When our pool robot turns, its pump sends 15 m³/h out through the left flank. This duct leads that jet from the pump casing to the outlet slots. Datum: pump axis, z from the floor, x outward to the left as seen from the front, y to the rear.

The casing's arm ends at x = 76. From x = 64 on, its outside spans y = -12 to 29 and z = 166 to 214. A barb under it, 8 mm wide at y = 8.5, stands ready at x = 70. The upper casing must lift out later with the duct left in place.

The slots in the curved shell, whose inside lies 150 to 175 mm out, span y = 5 to 81 and z = 177 to 226. A lug of the shell fills the space beyond x = 159 in front of y = 2. Below the slots, under a line that rises from z = 166 in front to 189 at the mouth's rear, a separate trim takes the shell's place; its inside lies 173 to 177 mm out.

Inside pressure is up to 8 kPa above the surrounding water. The shell comes down over the duct from above. 80,000 a year.

The slots reach much further back than the arm, so the duct has to fan out on its short way. It starts as a rectangular sleeve that slips over the arm with 0.15 mm of gap. From x = 76 its rear wall slants back, by 48 mm at x = 182, and the rear of its roof climbs by 13 mm.

The outer end is trimmed 0.3 mm inside the shell's own curve, and the trim's below it, so the mouth nearly closes without a gasket. A notch in front clears the shell's lug.

One window in the floor catches the barb. No screw is needed, and the duct stays on the lower casing when the upper one is lifted.

I mould it in ABS with 2.6 mm walls, of which the slanted rear one comes out at 2.4 mm; 8 kPa on a 100 x 50 mm wall is only 40 N. The flare lets the core draw outward.

The mouth ends about 9 mm short of the rear ends of the longest slots. Those ends leak into the hull, which I accept.

CAD program (FreeCAD, mm):

```python
"""Left duct. The origin is on the floor under the middle of the robot: the pump's axis stands at y = -98, and the duct reaches out toward -x."""

import math
import FreeCAD as App
import Part
from FreeCAD import Vector

WALL = 2.6  # covers and ducts
CREASE = [(0, -192, 139), (59, -191, 141), (118, -178, 145), (163, -138, 154), (177, -80, 171), (178, -20, 191),
          (174, 38, 211), (165, 94, 225), (135, 146, 234), (77, 179, 236), (0, 188, 235)]  # foot of the ribbed band
RIM = [(0, -178, 213), (54, -175, 214), (105, -160, 217), (143, -123, 223), (155, -74, 230), (153, -20, 240),
       (148, 32, 253), (138, 78, 266), (110, 113, 274), (60, 131, 276), (0, 136, 276)]  # top of the shell
BELLY = [0, 0, 0, 0.5, 1, 1.5, 2, 2, 1, 1.5, 2]  # swell of the band
FLARE = [0.17, 0.18, 0.2, 0.17, 0.1, 0.05, 0.06, 0.15, 0.28, 0.3, 0.27]  # outward lean of apron and trims
BROW_LEAN = [4, 4, 4, 8, 16, 16, 16, 16, 16, 16, 16]  # inward lean of the hood over BROW_H
BROW_H, HEM_Z = 74, 80
RIBS = 9
BAND_WALL = 3.4
SHELL_LUGS = [(159.6, -104, -119, 153), (166, 0, 16, 180), (160, 60, 76, 187)]  # inner x, screw y, hook y, z
PUMP_Y = -98
MANIFOLD_Z = 168.6
MANIFOLD_TOP = 214
ARM = (-12, 29, 76)  # from y, to y, end x
SOCKET_X, BARB_X, DUCT_CUT = 64, 70, 158.9


def outward(k):
    """Level unit normal of the body at station k."""
    if k == 0:
        run = Vector(1, 0, 0)
    elif k == 10:
        run = Vector(-1, 0, 0)
    else:
        before, after = CREASE[k - 1], CREASE[k + 1]
        run = Vector(after[0] - before[0], after[1] - before[1], 0).normalize()
    return Vector(run.y, -run.x, 0)


STATIONS = range(len(CREASE))
UP = Vector(0, 0, 1)
KNOTS = [float(k) for k in STATIONS]
MULTS = [4] + [1] * (len(CREASE) - 2) + [4]


def band(t, out=0.0):
    """Stations of the ribbed band, t ribs above the crease and out from its surface. Above RIBS it is the hood."""
    points = []
    for k in STATIONS:
        if t <= RIBS:
            low, high = Vector(*CREASE[k]), Vector(*RIM[k])
            f, belly = t / RIBS, BELLY[k]
        else:
            low = Vector(*RIM[k])
            high = low - outward(k) * BROW_LEAN[k] + UP * BROW_H
            f, belly = t / RIBS - 1, 0
        rise = high - low
        normal = (outward(k) * rise.z - UP * rise.dot(outward(k))).normalize()
        points.append(low + rise * f + normal * (out + 4 * f * (1 - f) * belly))
    return points


def skirt(drop, out=0.0):
    """Stations of apron and trims, drop below the crease."""
    return [Vector(*p) + (outward(k) * FLARE[k] - UP) * drop + outward(k) * out for k, p in enumerate(CREASE)]


def shifted(points, z):
    return [Vector(p.x, p.y, z) for p in points]


def slopes(points):
    """Tangents of the smooth, closed and symmetric curve through stations."""
    loop = list(points) + [Vector(-p.x, p.y, p.z) for p in points[-2:0:-1]]
    weights = [(n, -3 * (math.sqrt(3) - 2) ** n) for n in range(1, 10)]
    return [sum(((loop[(k + n) % len(loop)] - loop[k - n]) * w for n, w in weights), Vector()) for k in STATIONS]


def arcs(points):
    """Poles of that curve as cubic splines, on the right and then on the left."""
    ways = slopes(points)
    right = [points[0], points[0] + ways[0] * (1 / 3)]
    for k in STATIONS[1:-1]:
        right.append(points[k] * 2 - (points[k - 1] + points[k + 1]) * 0.5 + (ways[k + 1] - ways[k - 1]) * (1 / 6))
    right += [points[-1] - ways[-1] * (1 / 3), points[-1]]
    return [right, [Vector(-p.x, p.y, p.z) for p in right]]


def strips(rows):
    """Ruled faces from each row of stations to the next."""
    rings = [arcs(r) for r in rows]
    faces = []
    for low, high in zip(rings, rings[1:]):
        for a, b in zip(low, high):
            surface = Part.BSplineSurface()
            surface.buildFromPolesMultsKnots([a, b], [2, 2], MULTS, [0.0, 1.0], KNOTS, False, False, 1, 3)
            faces.append(surface.toShape())
    return faces


def lid(row):
    """Flat face inside a level row of stations."""
    edges = []
    for poles in arcs(row):
        curve = Part.BSplineCurve()
        curve.buildFromPolesMultsKnots(poles, MULTS, KNOTS, False, 3)
        edges.append(curve.toShape())
    return Part.Face(Part.Wire(edges))


def sewn(faces):
    skin = Part.makeCompound(faces)
    skin.sewShape()
    return Part.makeSolid(skin.Shells[0])


def hoop(*rows):
    """A ring-shaped wall whose section runs through the rows of stations."""
    return sewn(strips([*rows, rows[0]]))


def plug(*rows):
    """A full body through rows of stations; the first and the last are level."""
    return sewn([*strips(rows), lid(rows[0]), lid(rows[-1])])


def inside_band(depth):
    """All that lies depth or more under the surface of band and hood."""
    rows = [band(t, -depth) for t in (0, 3, 6, RIBS, 2 * RIBS)]
    return plug(shifted(rows[0], HEM_Z), *rows, shifted(rows[-1], 370))


def duct_room(wall):
    """The way through the right duct, grown by wall."""
    y0 = PUMP_Y + ARM[0] - 0.15 - wall
    y1 = PUMP_Y + ARM[1] + 0.15 + wall
    low = MANIFOLD_Z - WALL - 0.15 - wall
    top = MANIFOLD_TOP + 0.15 + wall
    start = SOCKET_X if wall else SOCKET_X - 1
    sections = [(start, 0, 0, 0, 0, 0), (ARM[2], 0.13, 0.13, 0.13, 0.13, 0.13), (182, 2, 48, 2, 2, 13)]
    wires = []
    for x, a, b, c, d, e in sections:
        corners = [Vector(x, y0 - a, low - c), Vector(x, y1 + b, low - c), Vector(x, y1 + b, top + e), Vector(x, y0 - a, top + d)]
        wires.append(Part.makePolygon(corners + corners[:1]))
    return Part.makeLoft(wires, True, True)


def barb_window():
    middle = PUMP_Y + (ARM[0] + ARM[1]) / 2
    return Part.makeBox(5.6, 8.8, 4.5, Vector(BARB_X - 1.6, middle - 4.4, MANIFOLD_Z - WALL - 4))


def inside_flank(gap):
    """All that lies gap inside the shell's band and, below it, the trims."""
    trims = hoop(skirt(1.5, -WALL - gap), skirt(45, -WALL - gap), skirt(45, -22), skirt(1.5, -12))
    return inside_band(BAND_WALL + gap).fuse(trims)


def right_duct():
    lug_room = Part.makeBox(200 - DUCT_CUT, SHELL_LUGS[0][1] + 8.1 + 140, 90, Vector(DUCT_CUT, -140, 150))
    duct = duct_room(WALL).common(inside_flank(0.3))
    return duct.cut([duct_room(0), barb_window(), lug_room])  # way, window, room for the shell's lug


result = right_duct().mirror(Vector(0, 0, 0), Vector(1, 0, 0))
Part.show(result)
```
